- The foundation of a rack carrier's lift: it holds four screws, their gears and guides in line. 50 a year.
- Datum: lift axis, underside z = 0, in mm.
- It rests on a steel base, closes its 304 mm opening, and locates on 8 mm dowels at (110, −180) and (−90, 215), whose spacing may stray 1 mm. The base has M8 threads for the bed's screws, and holes of 32 mm under the lift's screws, 33 mm under the guide posts and 18 mm under the mount's M8, whose heads lie there.
- Screws at (±140, ±140), 20 mm shanks: a thrust bearing 35 across with its foot at z = 17, and below it a floating bearing 40 across and 12 wide. Up to 3.5 kN down on one screw.
- Central gear hub: 110 mm spigot, four M5 on a 124 circle, the first at 45°.
- Guide posts: 20 mm shanks at (±172, ±76).
- Motor mount: M8 at (77.3, 217) and (13.3, 217), 8 mm dowels at (57.3, 217) and (33.3, 217).
- Sensor stand: M5 at (−16, −176) and (−34, −176).
- Swinging gearboxes start at x = ±187 for |y| ≤ 52.
- Also on the base: pivot seats from x = ±191 outward for y = −214 to −126, and ribs from y = −206 and y = 246 outward.
- Low weight matters.

Gear centres and screw alignment depend on this part, so all seats are milled in one 20 mm plate of 6061-T6, from above and from below. A laser blank leaves little to remove.

At each screw the thickness is used up: a 3 mm recess for the thrust bearing, a 4 mm web (3.5 mm over the lower bearing's inner ring) and a 13 mm pocket that lets the lower bearing float 0.5 mm each way. The web carries 3.5 kN from the ball circle to the pocket's edge, about 6 mm away. That is about 170 N mm per mm, or 65 MPa.

Below, one dowel has a hole and the other a slot that points at it, which absorbs the spacing error. The mount's dowels sit in blind holes, so they cannot work out downwards.

The outline is drawn in to x = ±182 beside the gearboxes, leaving them 5 mm. Eight counterbored M8 screws hold the bed outside the base's opening.

CAD program (CadQuery, mm):

```python
"""Lift bed."""

import math
import cadquery as cq

CLEAR = {3: 3.4, 4: 4.5, 5: 5.5, 6: 6.6, 8: 9, 10: 11}
HEAD_ROOM = {4: (8, 4), 6: (11, 7), 8: (15, 8)}  # counterbores for ISO 4762: diameter, depth
DOWEL_SEAT = 7.98
DOWEL_SUNK = 10
DOWEL_SLOT_W, DOWEL_SLOT_L = 8.03, 2  # of two dowels the second only clocks: its slot lets their pitch stray 1 each way
LEAD_IN = 0.5
SIDES = (1, -1)  # right, left


def polar(r, angle):
    return r * math.cos(math.radians(angle)), r * math.sin(math.radians(angle))


def circle_of(n, r, start=0, about=(0, 0)):
    return [(about[0] + x, about[1] + y) for x, y in (polar(r, start + k * 360 / n) for k in range(n))]


def corners(x, y, about=(0, 0)):
    return [(about[0] + i * x, about[1] + j * y) for j in SIDES for i in SIDES]


def pair(x, y):
    return [(x, y), (-x, y)]


def mirrored(half):
    """A whole outline from its right half."""
    return [*half, *((-x, y) for x, y in reversed(half))]


MAST_R = 62
JOURNAL_D = 20
BASE_DOWEL_DEPTH = 13  # in the bed's underside
BED_T = 20
BED_OUTLINE = mirrored([(150, -196), (188, -160), (190, -58), (182, -56), (182, 56), (190, 58), (188, 160), (110, 236)])
BED_SCREWS = [*pair(80, -170), *pair(165, -25), *pair(165, 25), (105, 205), (-85, 158)]
BED_DOWELS = [(110, -180), (-90, 215)]
LIFT_MODULE = 2
RING_TEETH = 152
GEAR_TEETH = 46
LIFT_TEETH = 23
LIFT_POSTS = circle_of(4, LIFT_MODULE * (RING_TEETH + GEAR_TEETH) / 2, 45)
LIFT_PINION_ANGLE = 75
LIFT_PINION_AT = polar(LIFT_MODULE * (RING_TEETH + LIFT_TEETH) / 2, LIFT_PINION_ANGLE)
THRUST_D = 35
THRUST_RECESS = 3
HUB_PILOT = 110
HUB_SCREWS = circle_of(4, MAST_R, 45)
FOOT_D = 40
FOOT_W = 12
FOOT_RING = 24.4
FOOT_FLOAT = 0.5
GUIDES = corners(172, 76)
MOUNT_SCREWS, MOUNT_DOWELS = pair(32, 48), pair(12, 48)
SENSOR_Y = -176
STAND_SCREWS = [(-16, 0), (-34, 0)]
MOUNT_BOLTS, MOUNT_PINS = (
    [(LIFT_PINION_AT[0] + x, LIFT_PINION_AT[1] + y) for x, y in p] for p in (MOUNT_SCREWS, MOUNT_DOWELS)
)
STAND_BOLTS = [(x, SENSOR_Y + y) for x, y in STAND_SCREWS]


def dowel_line(points):
    """The angle of the line from one dowel to the other."""
    (x0, y0), (x1, y1) = points
    return math.degrees(math.atan2(y1 - y0, x1 - x0))


def hole_and_slot(points, depth):
    """From the underside upward: a hole for the first dowel, and for the second a slot that points at it."""
    return (
        cq.Workplane("XY")
        .moveTo(*points[0])
        .circle(4)
        .moveTo(*points[1])
        .slot2D(DOWEL_SLOT_L + DOWEL_SLOT_W, DOWEL_SLOT_W, dowel_line(points))
        .extrude(depth)
    )


THRUST_SEAT, SCREW_PASS, INNER_RELIEF = THRUST_D + 0.2, 23, 0.5
FOOT_SEAT, FOOT_DEPTH = FOOT_D + 0.02, FOOT_W + 2 * FOOT_FLOAT  # G7

bed = cq.Workplane("XY").polyline(BED_OUTLINE).close().extrude(BED_T).edges("|Z").fillet(3)

# seats of the feet, in the underside
bed = (
    bed.faces("<Z")
    .workplane()
    .pushPoints(LIFT_POSTS)
    .cboreHole(FOOT_RING + 4, FOOT_SEAT, FOOT_DEPTH, FOOT_DEPTH + INNER_RELIEF)
)
bed = bed.faces("<Z").edges("%CIRCLE").filter(lambda e: e.radius() > 5).chamfer(LEAD_IN)

# hub, lift posts and guides, all with a lead-in at the top
bed = (
    bed.cut(cq.Workplane("XY").circle(HUB_PILOT / 2).extrude(BED_T))
    .copyWorkplane(cq.Workplane("XY", origin=(0, 0, BED_T)))
    .pushPoints(LIFT_POSTS)
    .cboreHole(SCREW_PASS, THRUST_SEAT, THRUST_RECESS)
    .copyWorkplane(cq.Workplane("XY", origin=(0, 0, BED_T)))
    .pushPoints(GUIDES)
    .hole(JOURNAL_D)
)
bed = bed.faces(">Z").edges("%CIRCLE").filter(lambda e: e.radius() > 5).chamfer(LEAD_IN)

# screws and dowels
bed = (
    bed.copyWorkplane(cq.Workplane("XY", origin=(0, 0, BED_T)))
    .pushPoints(BED_SCREWS)
    .cboreHole(CLEAR[8], *HEAD_ROOM[8])
    .copyWorkplane(cq.Workplane("XY", origin=(0, 0, BED_T)))
    .pushPoints(MOUNT_BOLTS)
    .hole(CLEAR[8])
    # blind, so that the dowel cannot work out; drilled a little deeper than it is reamed
    .copyWorkplane(cq.Workplane("XY", origin=(0, 0, BED_T)))
    .pushPoints(MOUNT_PINS)
    .cboreHole(7.8, DOWEL_SEAT, DOWEL_SUNK, DOWEL_SUNK + 0.6)
    .cut(hole_and_slot(BED_DOWELS, BASE_DOWEL_DEPTH))
    .copyWorkplane(cq.Workplane("XY", origin=(0, 0, BED_T)))
    .pushPoints(HUB_SCREWS + STAND_BOLTS)
    .hole(5)
)

result = bed
```
